- Job: a cross-member low in a plastic boat hull. It carries the plate on which a 42 kg battery stands, almost directly over this member.
- Datum: the outside of the keel, on the hull's centre plane.
- Above: the battery plate's underside lies at 170 mm and is bonded on.
- Around: the hull's inner skin is about 62 mm from the centre plane at 60 mm height, 82 at 85 and 122 at 170. The section is constant here.
- Below: a 4 mm strap lines the keel up to 60 mm height. On the centre plane its top is at 12 mm.
- Load: 3 g slams, so 1.24 kN downwards.
- Bilge water must run aft past it to a pump.
- The skin is ASA. 60 pieces a year.

The hull's skin gives the outline, so what remains to choose is material, thickness and the way for the water.

I take 10 mm ASA plate. It is the same plastic as the hull, so one adhesive suits both sides and they grow alike with heat. A router cuts the curved edge directly, 0.15 mm short of skin and strap for the glue. A laser won't do: it melts and chars plate this thick, and burnt ASA gives off hydrogen cyanide.

The bonded edge is about 370 mm long. 1.24 kN over 370 x 10 mm is roughly 0.3 MPa, which a structural adhesive carries easily. The straight top edge, about 244 mm wide, gives the battery plate a full-width seat.

A 44 mm circle centred on the top of the keel strap leaves a fan-shaped opening between the strap's rising sides, 22 mm high and about 37 mm wide. It lies at the lowest point, so no water stays in front of the floor, and it takes little from the bonded edge.

CAD program (CadQuery, mm):

```python
"""Floor. It is drawn flat: y is up and counts from 30 mm below the outside of the keel, z runs through the thickness."""

import cadquery as cq
from math import copysign, cos, pi, radians, sin, sqrt, tan

WALL = 8
GLUE = 0.15
KEEL_Z = 30
SHEER_Z = 700
DECK_Z = 900
HULL_HALF, ENTRY, RUN_Y, RUN_TAPER, TRANSOM_Y = 141, (780, 1080), 2100, 0.32, 2780
BILGE = (250, 340, 470)  # height of the turn of the bilge at stem, midships and transom
RAKE, FOREFOOT_R, STEM_R = radians(16), 100, (27, 18)
DIAGONALS = [-840, -720, -600, -490, -400, -330, -275, -235, -205, -180, -155, -130, -105, -80, -55, -25, 10, 55, 110, 180, 270, 380, *range(510, 2900, 140)]
STRAP_T = 4
STRAP_DEPTH = 60
PANEL_T = 10
FLOOR_Y = (610, 1265)
SOLE_Z = 200


def cut_through(body, y):
    """The body's section at station y, laid flat and made a panel."""
    plane = cq.Face.makePlane(8000, 8000, cq.Vector(0, y, 0), cq.Vector(0, -1, 0))
    face = max(plane.intersect(body).Faces(), key=lambda f: f.Area())
    flat = cq.Workplane(obj=face).rotate((0, 0, 0), (1, 0, 0), -90).translate((0, 0, y)).val()
    return cq.Workplane(obj=cq.Solid.extrudeLinear(flat, cq.Vector(0, 0, PANEL_T)))


def inside(point, u, v, depth):
    """The point that lies depth under the surface point(u, v)."""
    along, round_ = point(u + 1e-4, v) - point(u - 1e-4, v), point(u, v + 1e-4) - point(u, v - 1e-4)
    return point(u, v) - along.normalized().cross(round_.normalized()).normalized() * depth


def hull_half_breadth(y, z):
    aft, up = (y - stem_y(z)) * cos(RAKE), z - KEEL_Z
    to_foot = cq.Vector(y - FOREFOOT_R, z - KEEL_Z - FOREFOOT_R, 0)
    in_foot = to_foot.x < 0 and to_foot.x * sin(RAKE) + to_foot.y * cos(RAKE) < 0
    edge = max(FOREFOOT_R - to_foot.Length if in_foot else min(aft, up), 0)
    fade = 1 - (1 - min(edge / FOREFOOT_R, 1)) ** 4
    high, aft_body = up / (SHEER_Z - KEEL_Z), (max(y - RUN_Y, 0) / (TRANSOM_Y - RUN_Y)) ** 2 / (1 + (max(y - TRANSOM_Y, 0) / 700) ** 2)
    entry = 1 - (1 - min(max(aft, 0) / (ENTRY[0] + (ENTRY[1] - ENTRY[0]) * high), 1)) ** 2.2
    reach = BILGE[1] + (BILGE[0] - BILGE[1]) * max(1 - y / ENTRY[1], 0) ** 2 + (BILGE[2] - BILGE[1]) * aft_body
    bilge = 1 - (1 - min(max(up, 0) / reach, 1)) ** 3.2
    return sqrt((HULL_HALF * entry * (1 - RUN_TAPER * aft_body) * bilge * fade) ** 2 + (STEM_R[0] + (STEM_R[1] - STEM_R[0]) * high) * FOREFOOT_R / 2 * fade)


def stem_y(z):
    return FOREFOOT_R - FOREFOOT_R / cos(RAKE) + (z - KEEL_Z - FOREFOOT_R) * tan(RAKE)


def hull_point(s, v):
    """s runs down the stem, round the forefoot and along the keel (0 where that begins); v along a diagonal, -1 to 1 from side to side."""
    swing = min(max(-s / FOREFOOT_R, 0), pi / 2 + RAKE)
    rise = max(-s - swing * FOREFOOT_R, 0)
    y = FOREFOOT_R * (1 - sin(swing)) + max(s, 0) + rise * sin(RAKE)
    z = KEEL_Z + FOREFOOT_R * (1 - cos(swing)) + rise * cos(RAKE)
    climb = (DECK_Z - z) * v * v * (0.25 + 0.75 * v * v)
    return cq.Vector(copysign(hull_half_breadth(y + climb, z + climb), v) if v else 0, y + climb, z + climb)


def canoe_body(inset):
    """The slender lower hull, inset under its skin."""
    sections = []
    for s in DIAGONALS:
        points = [inside(hull_point, s, k / 22, inset) for k in range(-22, 23)]
        if s in (DIAGONALS[0], DIAGONALS[-1]):
            diagonal = cq.Plane(points[22], (1, 0, 0), (0, 1, -1))
            points = [p.projectToPlane(diagonal) for p in points]
        sections.append(cq.Wire.assembleEdges([
            cq.Edge.makeSpline(points, parameters=list(range(45))),
            cq.Edge.makeLine(points[-1], points[0]),
        ]))
    return cq.Solid.makeLoft(sections)


narrow_y = FLOOR_Y[1] + 1
strap_top = KEEL_Z + STRAP_DEPTH + GLUE

# above the keel strap the floor fits the hull's wall
upper = (
    cut_through(canoe_body(WALL + GLUE), narrow_y)
    .intersect(cq.Workplane(origin=(0, strap_top, 0)).box(300, SOLE_Z - strap_top, PANEL_T, centered=False))
    .mirror("YZ", union=True)
)

# below that it fits the strap
lower = cut_through(canoe_body(WALL + STRAP_T + 2 * GLUE), narrow_y).intersect(
    cq.Workplane().box(600, strap_top, PANEL_T, centered=(True, False, False))
)

limber_hole = cq.Workplane(origin=(0, KEEL_Z + WALL + STRAP_T, 0)).circle(44 / 2).extrude(PANEL_T)

result = upper.union(lower).cut(limber_hole)
```
